A robot lawn mower has a motor in each wheel. This part is the turning outer housing, which carries the magnets inside and the wheel outside. Datum: wheel axis and the joint with the inboard end cover; z runs outboard.
- End cover: 97.94 mm spigot, 4.5 mm deep, with a 1.5 mm O-ring in a groove from z 1 to 3, 95.7 mm across its floor; four M4 screws on radius 58. Its edge is notched round the heads of the wheel screws, which lie on the joint face.
- Magnet ring: 98 mm outside, from z 5 to 25.
- Ball bearing 28 × 7 from z 26.5; it takes 840 N radially when the wheel hits a kerb.
- Wheel rim: four bosses on radius 58, midway between the cover's screws, seat at z 5 and take 4.2 mm screws from inboard. Its web, from z 34 to 36.5, has a 35.6 mm centre hole. Inside radius 64.
- Peak torque 6 N m.
- Water jets from outside; motor heat from inside.
- 120,000 a year.

The magnets run close to a fixed stator, so magnet seat, bearing seat and joint face have to share one axis. I die-cast the shell in A380 and turn all three in a single chucking. Aluminium also carries the motor's heat outward, which plastic wouldn't.

The shell is a closed cup, so water can enter only at the joint. There the cover's O-ring seals on the mouth of the turned 98 mm bore, which has a 0.6 mm lead-in for it. Its wall is 2.5 to 3 mm round the 98 mm magnet seat. The end is 3 mm thick, with a hollow nose for the bearing. The nose enters the rim's centre hole with about 0.5 mm all round and guides the wheel on; the four wheel screws, with 0.2 mm round them, then centre it.

A flange of 126 mm, 5 mm thick, fits inside the rim. It has four tapped holes for the cover and four plain ones for the wheel, so each comes off without the other. Peak torque puts only 6 N m / 58 mm / 4 = 26 N across each wheel screw.

The model, in CadQuery:

```python
"""Hub shell. z runs outboard; the joint with the end cover is at z = -43, so add 43 for heights from the joint."""

import math
import cadquery as cq

CAST_WALL = 3
CLEAR = 4.6
N7 = 0.008
RIM_WEB = -6.5
WHEEL_SCREW_R = 58
HUB_PILOT = 35
HUB_FACE = -12
HUB_FLANGE = -38
HUB_JOINT = -43
HUB_R = 52
HUB_FLANGE_R = 63
ROTOR_D = 98
ROTOR_Z = (-38, -18)
HUB_BEARING = (15, 28, 7)  # ball bearing 6902
OUTER_BEARING_Z = -16.5


def lean(height, angle):
    """How far a drafted wall moves over that height."""
    return abs(height) * math.tan(math.radians(angle))


HUB_NOSE = RIM_WEB - 0.5
ROTOR_SEAT = [(ROTOR_D / 2 + 0.6, HUB_JOINT), (ROTOR_D / 2, HUB_JOINT + 0.6), (ROTOR_D / 2, ROTOR_Z[1]), (ROTOR_D / 2 - 2.5, ROTOR_Z[1])]
SEAT_R = HUB_BEARING[1] / 2 - N7
SHELL_SEAT = [(SEAT_R + 0.5, OUTER_BEARING_Z - 0.5), (SEAT_R, OUTER_BEARING_Z), (SEAT_R, OUTER_BEARING_Z + HUB_BEARING[2]), (12, OUTER_BEARING_Z + HUB_BEARING[2])]

ceiling, boss = HUB_FACE - CAST_WALL, OUTER_BEARING_Z - 0.5
profile = [
    (0, HUB_NOSE), (HUB_PILOT / 2 - 0.3, HUB_NOSE), (HUB_PILOT / 2, HUB_FACE), (HUB_R - 0.5, HUB_FACE), (HUB_R, HUB_FLANGE),
    (HUB_FLANGE_R - 0.2, HUB_FLANGE), (HUB_FLANGE_R, HUB_JOINT),
    *ROTOR_SEAT, (ROTOR_D / 2 - 2.7, ceiling), (HUB_PILOT / 2, ceiling), (HUB_PILOT / 2 - 0.2, boss),
    *SHELL_SEAT, (11.9, HUB_NOSE - 1.8), (0, HUB_NOSE - 1.8),
]
shell = cq.Workplane("XZ").polyline(profile).close().revolve(360, (0, 0), (0, 1))

# radius of the round edge, radius of its fillet
for edge_r, fillet_r in [(HUB_PILOT / 2 - 0.3, 0.8), (HUB_R - 0.5, 3), (HUB_R, 1), (ROTOR_D / 2 - 2.7, 1)]:
    shell = shell.edges("%CIRCLE").filter(lambda e: abs(e.radius() - edge_r) < 1e-3).fillet(fillet_r)

# wheel screws, drafted and wider toward the joint
depth = HUB_FLANGE - HUB_JOINT
joint = cq.Workplane("XY", origin=(0, 0, HUB_JOINT))
screw = cq.Solid.makeCone(CLEAR / 2 + lean(depth, 2), CLEAR / 2, depth)
shell = shell.cut(joint.polarArray(WHEEL_SCREW_R, 45, 360, 4).eachpoint(lambda loc: screw.moved(loc), True))

# plate screws
shell = shell.cut(joint.polarArray(WHEEL_SCREW_R, 0, 360, 4).circle(4 / 2).extrude(depth))

result = shell
```
